The hairpin filament of a vacuum gauge hangs down along the gauge's axis and grows 0.25 mm when hot. Something must hold its tip on the axis and pull it gently downwards, with 0.01 to 0.1 N, hot or cold.

The anchor is a Ø1.2 Kovar rod parallel to the axis, 9 mm to one side of it and offset 0.69 mm across. With the rod's lower end as datum, the filament's tip, a bend of 0.15 mm wire, lies on the axis at +7 mm. It runs at about 1,200 °C. Above +11 mm there is a collector cage at another voltage; the vessel's floor is at −7 mm, and its wall is 15 mm from the axis. Quantity: 3,000 a year.

At 1,200 °C the choice is short: tungsten keeps its spring. I use 0.15 mm wire and form everything in one piece.

Five turns at 0.4 mm pitch wrap the rod and are welded at their far end. The wrap gives a little and bears on the rod, so hardly any bending reaches the weld, which leaves tungsten brittle.

From the wrap an arm slopes down at 30°, turns up again, and ends in a 4 mm upright hanger whose open eye, of 0.4 mm radius, lies on the axis. The filament's tip hooks into it without threading. The arm's lowest point clears the floor by 7 mm.

The root is overbent by 10°, 1.4 mm at the eye, for an estimated 0.02 N. Filament growth takes 0.25/1.4 = 18% of that. Stress is 0.02 × 9/0.00033 = 545 MPa, modest for drawn tungsten.

CAD program (CadQuery, mm):

```python
"""Spring hook. Its eye keeps the hot hairpin taut. The wrap gives and bears on the rod, so no bending reaches the weld at its end.

The origin is on the rod's axis at the top of the wrap, 3.26 mm above the rod's lower end. Z is up; the filament's axis is at X -9, Y +0.69.
Drawn as it sits under load: form the root bend to 40 degrees, not the 30 drawn, and all else as drawn."""

from math import cos, radians, sin
import cadquery as cq


def polar(radius, angle):
    return radius * cos(radians(angle)), radius * sin(radians(angle))


PIN_D = 1.2
ROD_X, WRAP_TURNS, WRAP_PITCH = 9, 5, 0.4
HOOK_R, HOOK_ROOT, HOOK_OUT, HOOK_BACK, HOOK_RISE = 1, 0.5, 30, 45, 2
HOOK_HANGER, EYE_R, HOOK_TIP = 4, 0.4, 0.5
HOOK_WIRE = 0.15
WRAP_R, WRAP_H = (PIN_D + HOOK_WIRE) / 2 + 0.01, WRAP_TURNS * WRAP_PITCH
(OUT_X, OUT_Z), BACK_X = polar(1, HOOK_OUT), polar(HOOK_RISE, HOOK_BACK)[0]
HOOK_ARM = (ROD_X - EYE_R - HOOK_ROOT - HOOK_R * (1 + 2 * OUT_Z) - BACK_X) / OUT_X
HOOK_BENDS = [HOOK_ROOT, (HOOK_OUT, HOOK_R), HOOK_ARM, (-HOOK_OUT - HOOK_BACK, HOOK_R), HOOK_RISE,
              (HOOK_BACK - 90, HOOK_R), HOOK_HANGER, (180, EYE_R), HOOK_TIP]


def bent_path(start, heading, bends):
    """Straights and bends in the XZ plane."""
    edges, at = [], start
    for step in bends:
        way_x, way_z = polar(1, heading)
        way = cq.Vector(way_x, 0, way_z)
        if isinstance(step, tuple):
            angle, radius = step
            chord_x, chord_z = polar(2 * radius * abs(sin(radians(angle / 2))), heading + angle / 2)
            end = at + cq.Vector(chord_x, 0, chord_z)
            edges.append(cq.Edge.makeTangentArc(at, way, end))
            heading += angle
        else:
            end = at + way * step
            edges.append(cq.Edge.makeLine(at, end))
        at = end
    return edges


def coil_path(radius, pitch, turns, z=0):
    """A right-handed helix that starts on the +y side, half a turn at a time."""
    half = cq.Wire.makeHelix(pitch, pitch / 2, radius).Edges()[0]
    return [half.moved(cq.Location((0, 0, z + i * pitch / 2), (0, 0, 1), 90 + i * 180))
            for i in range(round(2 * turns))]


def bent_wire(d, edges):
    path = cq.Wire.assembleEdges(edges)
    start = cq.Plane(origin=edges[0].startPoint(), normal=edges[0].tangentAt(0))
    return cq.Workplane(start).circle(d / 2).sweep(path, transition="transformed")


wrap = coil_path(WRAP_R, WRAP_PITCH, WRAP_TURNS, -WRAP_H)

result = bent_wire(HOOK_WIRE, [*wrap, *bent_path(wrap[-1].endPoint(), 180, HOOK_BENDS)])
```
